Design the housing for a toothed-belt pulley at the end of a linear axis. All positions are from the pulley's axis and the middle of the belt.

The block is screwed to an end plate whose face lies 51 mm away; four M8 screws come through it at ±29 mm along the axis and ±20 mm in height, and reach 12 mm in. The bed is 39 mm below. Loose strip ends lie 40.7 mm above, so stay under 40.

Two 6008 bearings (40 × 68 × 15) sit with their inner faces at ±19 mm. Between them turn 60 mm flanges and a 30 mm belt, whose back is at radius 29.6 and which leaves toward the end plate. Coupling claws reach to 47 mm on one side and must lie inside.

A motor adapter with a 68 mm spigot and four M6 screws on a 60 mm square must fit either side. The belt pulls with up to 5,700 N. Quantity: 600 a year.

Both bearings must line up, so one straight bore runs through the block and both seats are cut in a single pass. There is no shoulder: circlips in 71 mm grooves outside the bearings locate them. The seats are 67.99 mm; outside the circlips the bore is 68 mm and centres the motor's spigot.

The block is milled from 6061-T6, 95 × 100 × 78 mm, which leaves 5 mm of wall above and below the bore. At 100 mm wide it covers the claws by 3 mm. Both side faces have the four M6 threads, so the motor fits either way.

A window 38 wide and 66 high opens toward the end plate for the belt. Its width is just the gap between the bearings, so both seats stay full rings under the belt's pull. Its R10.5 corners suit a long cutter and clear the belt. The block is anodised black with the seats masked.

The part in OpenSCAD (millimetres):

```openscad
// Pulley block. The pulley's axis is y; the end plate lies toward -x.

$fn = 96;
BORE_FN = 360;
eps = 0.01;

// [thread, size]
COARSE = [[6, 1], [8, 1.25]];
CORE = [[6, 5], [8, 6.8]];

BLOCK_L = 95;
BLOCK_W = 100;
BLOCK_H = 78;
BLOCK_CHAMFER = 1;
BLOCK_AXIS = 51;  // from the end plate
BLOCK_SCREWS = [58, 40];  // M8 pattern
BLOCK_THREAD = 14.5;
WINDOW_W = 38;
WINDOW_H = 66;
WINDOW_R = 10.5;
WINDOW_DEEP = 44;
MOTOR_HOLES = 60;  // motor face: four M6 on a square round the bearing bore
MOTOR_THREAD = 12;
BEARING_D = 68;
BEARING_W = 15;
BEARING_SEAT = BEARING_D - 0.01;  // K7, between the circlips
CLIP_GROOVE = 71;
CLIP_SLOT = 2.65;
FACE_W = 32;
FLANGE_L = 3;
BEARING_Y = FACE_W / 2 + FLANGE_L;
CLIP_Y = BEARING_Y + BEARING_W;

// Four blind threads, drilled two pitches deeper. The face is z = 0, the holes run toward +z.
module tapped_holes(spacing, d, deep) {
    for (x = [-1, 1], y = [-1, 1])
        translate([x * spacing[0] / 2, y * spacing[1] / 2, -eps]) {
            cylinder(d = d, h = deep + eps);
            cylinder(d = lookup(d, CORE), h = deep + 2 * lookup(d, COARSE) + eps);
        }
}

module window() {
    translate([-BLOCK_AXIS - eps, 0, 0])
        rotate([90, 0, 90])
            linear_extrude(WINDOW_DEEP + eps)
                offset(r = WINDOW_R)
                    offset(delta = -WINDOW_R)
                        square([WINDOW_W, WINDOW_H], center = true);
}

module blank() {
    translate([BLOCK_L / 2 - BLOCK_AXIS, 0, 0])
        hull() {
            cube([BLOCK_L, BLOCK_W - 2 * BLOCK_CHAMFER, BLOCK_H], center = true);
            cube([BLOCK_L - 2 * BLOCK_CHAMFER, BLOCK_W, BLOCK_H - 2 * BLOCK_CHAMFER], center = true);
        }
}

// Circlip groove and bore mouth. The face is z = 0, the bore runs toward +z.
module bore_mouth() {
    clip_depth = BLOCK_W / 2 - CLIP_Y;
    mouth_r = (BEARING_D + 1) / 2;

    translate([0, 0, clip_depth - CLIP_SLOT])
        cylinder(d = CLIP_GROOVE, h = CLIP_SLOT, $fn = BORE_FN);
    translate([0, 0, -eps]) {
        cylinder(d = BEARING_D, h = clip_depth, $fn = BORE_FN);
        // centres the motor's adapter
        cylinder(r1 = mouth_r + eps, r2 = mouth_r - 1, h = 1 + eps, $fn = BORE_FN);
    }
}

module block() {
    difference() {
        blank();
        window();

        translate([-BLOCK_AXIS, 0, 0])
            rotate([90, 0, 90])
                tapped_holes(BLOCK_SCREWS, 8, BLOCK_THREAD);

        rotate([90, 0, 0])
            cylinder(d = BEARING_SEAT, h = BLOCK_W + 2 * eps, center = true, $fn = BORE_FN);

        for (side = [-1, 1])
            translate([0, side * BLOCK_W / 2, 0])
                rotate([side * 90, 0, 0]) {
                    bore_mouth();
                    tapped_holes([MOTOR_HOLES, MOTOR_HOLES], 6, MOTOR_THREAD);
                }
    }
}

block();
```
